In a circuit breaker's trip actuator, a spring of 24 N throws a plunger 6 mm when a coil pulse frees it from a magnet, and this part holds the actuator together, stops the plunger and leads the magnet's flux back round the coil. On the plunger's axis, counted from the magnet's back, sit the 15 mm magnet, a coil and flange up to 20 mm in diameter ending at 20.5 mm, and the plunger's 15 mm shoulder, whose top rests at 33 mm; a 4 mm push rod, already pressed into the plunger, carries on beyond. The breaker's base offers a flat seat with two 2.3 mm screw holes, 2 mm to one side of the axis and 16 mm either way across, between walls 22 mm out; from that same side a reset lever swings down onto the shoulder, its tip stopping 3.2 mm short of the axis. Each of 2,000 breakers a year has one.

The flux needs a soft iron path and the plunger needs a stop, and one C-shaped strip of mild steel gives both. It is 1.9 mm DC01, 20 mm wide, laser-cut, folded twice and zinc plated.

The magnet sits on the foot. The upper arm's inner face is 39 mm above it, which is the shoulder's 33 mm plus the 6 mm stroke. The back stands 11.1 mm from the axis and clears the coil's flange by 1.1 mm. At the arm's root the spring's force gives 24 × 11.1 / (20 × 1.9² / 6), about 22 MPa. The blow is far harder. The spring puts up to 24 × 6 = 144 N mm into the plunger, and the C opens by 1 mm for some 340 N, so the arm may meet √(2 × 340 × 144), about 313 N, which is 290 MPa at its root. DC01 can yield from 140 MPa, and trips could bend the stop outward. Before the frame is made, its steel must change to S355MC of the same thickness, which bears 355 MPa.

The arm ends 2 mm past the axis, so the reset lever can swing by. A 4.6 mm notch, open at that end, guides the push rod and lets the frame slide on sideways once the plunger is in. Two ears on the foot, 42 mm across, take the screws beside the coil.

CAD program (OpenSCAD, mm):

```openscad
// Main actuator frame. It closes the magnet's circuit, and stops the plunger's shoulder. Its notch guides the push rod.

$fn = 96;

SHEET = 1.9;  // 14 gauge; an inner bend radius is one thickness
ACTUATOR_L = 39;
ACTUATOR_W = 20;
ACTUATOR_BACK = 13;
ACTUATOR_SCREWS = [[-2, -16], [-2, 16]];
ACTUATOR_EARS = [12, 42];
PUSH_ROD = 4;
CLEAR = 3.2;  // the hole for a 2.9 screw that passes through folded sheet

half = ACTUATOR_W / 2;
eps = 0.01;

// A rectangle between two opposite corners, with corners r.
module rounded(low, high, r) {
    offset(r = r) offset(delta = -r)
        translate(low) square(high - low);
}

// The (x, z) section of the folded sheet, with its long leg at the bottom.
module bent() {
    top = ACTUATOR_L + SHEET;
    intersection() {
        difference() {
            rounded([-2 * half, -SHEET], [ACTUATOR_BACK, top], 2 * SHEET);
            rounded([-2 * half, 0], [ACTUATOR_BACK - SHEET, ACTUATOR_L], SHEET);
        }
        // the free ends of the two legs
        polygon([
            [-half, -SHEET], [ACTUATOR_BACK, -SHEET],
            [ACTUATOR_BACK, top], [-PUSH_ROD / 2, top],
            [-PUSH_ROD / 2, ACTUATOR_L / 2], [-half, ACTUATOR_L / 2]
        ]);
    }
}

// A slot with round ends about a and b.
module slot(a, b, w) {
    hull()
        for (p = [a, b])
            translate(p) circle(d = w);
}

difference() {
    union() {
        rotate([90, 0, 0])
            linear_extrude(ACTUATOR_W, center = true) bent();

        // screw ears
        translate([ACTUATOR_SCREWS[0][0], 0, -SHEET])
            linear_extrude(SHEET)
                rounded(-ACTUATOR_EARS / 2, ACTUATOR_EARS / 2, 2);
    }

    // screw holes
    for (p = ACTUATOR_SCREWS)
        translate([p[0], p[1], -SHEET - eps])
            cylinder(d = CLEAR, h = SHEET + 2 * eps);

    // push rod notch
    translate([0, 0, ACTUATOR_L - eps])
        linear_extrude(SHEET + 2 * eps)
            slot([-half, 0], [0, 0], PUSH_ROD + 0.6);
}
```
